Two status lamps sit on a circuit board behind a drive, but must be seen at the front of its carrier. Measure back from the carrier's front, up from its underside, and sideways from the outer face of the tray's 0.8 mm steel side wall, which begins 17 mm back. That wall has two 2.1 mm holes, 40 and 92 mm back and 9.6 mm up, countersunk to 3.1 mm on the drive's side. The lamps are 125.5 mm back, 0.8 mm outside the wall, at heights of 7.7 and 11.5 mm. The viewing holes, 1.6 mm across in a 1.5 mm front wall, are 2.3 mm inside that face, at 5.3 and 10.3 mm. The cage stands 2.1 mm outside the wall, and the drive inside leaves less than 0.1 mm, so nothing may project there. Carriers slide in and out for years in warm air, and the two signals must stay apart. A server has ten carriers: 1,000,000 a year.

Light has to travel about 120 mm round a small offset, so I mould the part in clear polycarbonate and polish the mould. Two bars, each 2 mm high and about 1.6 mm thick, run outside the tray and leave 0.5 mm to the cage. They start 2.5 mm from the lamps and end 0.1 mm behind the front wall.

Near the front the bars step inward at about 24 degrees. Light running along them still strikes the surface about 66 degrees from its normal, well past polycarbonate's critical angle of about 39 degrees, so it stays inside.

The bars are 1.8 mm apart along the tray and joined only by two short bridges, which limits light crossing over. Each bridge carries a 2 mm peg through the steel wall. The pegs are heat-staked into countersinks, so their heads finish flush and the drive can pass. One moulding thus serves both lamps without screws.

The model, in CadQuery:

```python
"""Light pipe.

x runs across from the carrier's middle, so the outer face of the tray's wall is at x = -35.8 and the drive lies toward +x.
y is 0 at the carrier's front and negative behind it; z is up from the carrier's underside.
"""

import cadquery as cq

THIN = 0.8
FACE_Z = 7.8
TRAY_HALF = 35.8
PIPE_PEGS = [(-40, 9.6), (-92, 9.6)]
PIPE_RUNS = (7.7, 11.5)
FLARE = 0.5

PIPE_PLAN = [(-34.2, -1.6), (-32.7, -1.6), (-32.7, -8), (-TRAY_HALF, -15), (-TRAY_HALF, -123), (-37.4, -123), (-37.4, -14.6), (-34.2, -7.6)]
staked = True

side = cq.Workplane("YZ", origin=(-38, 0, 0))
pipe = side.pushPoints(PIPE_PEGS).rect(8, 3).extrude(6)
for tip, run in zip((FACE_Z - 2.5, FACE_Z + 2.5), PIPE_RUNS):
    line = [(-1.6, tip), (-15, tip), (-22, run), (-123, run)]
    outline = [(y, z - 1) for y, z in line] + [(y, z + 1) for y, z in line[::-1]]
    pipe = pipe.union(side.polyline(outline).close().extrude(6))

pipe = pipe.intersect(cq.Workplane("XY").polyline(PIPE_PLAN).close().extrude(16))

pegs = (
    cq.Workplane("YZ", origin=(-TRAY_HALF, 0, 0))
    .pushPoints(PIPE_PEGS)
    .circle(2 / 2)
    .extrude(THIN + (0 if staked else 0.3))
)
pipe = pipe.union(pegs)

if staked:  # the pegs are heat-staked into the tray's countersinks
    heads = (
        cq.Workplane("YZ", origin=(THIN - TRAY_HALF - FLARE, 0, 0))
        .pushPoints(PIPE_PEGS)
        .circle(2 / 2)
        .extrude(FLARE, taper=-45)
    )
    pipe = pipe.union(heads)

result = pipe
```
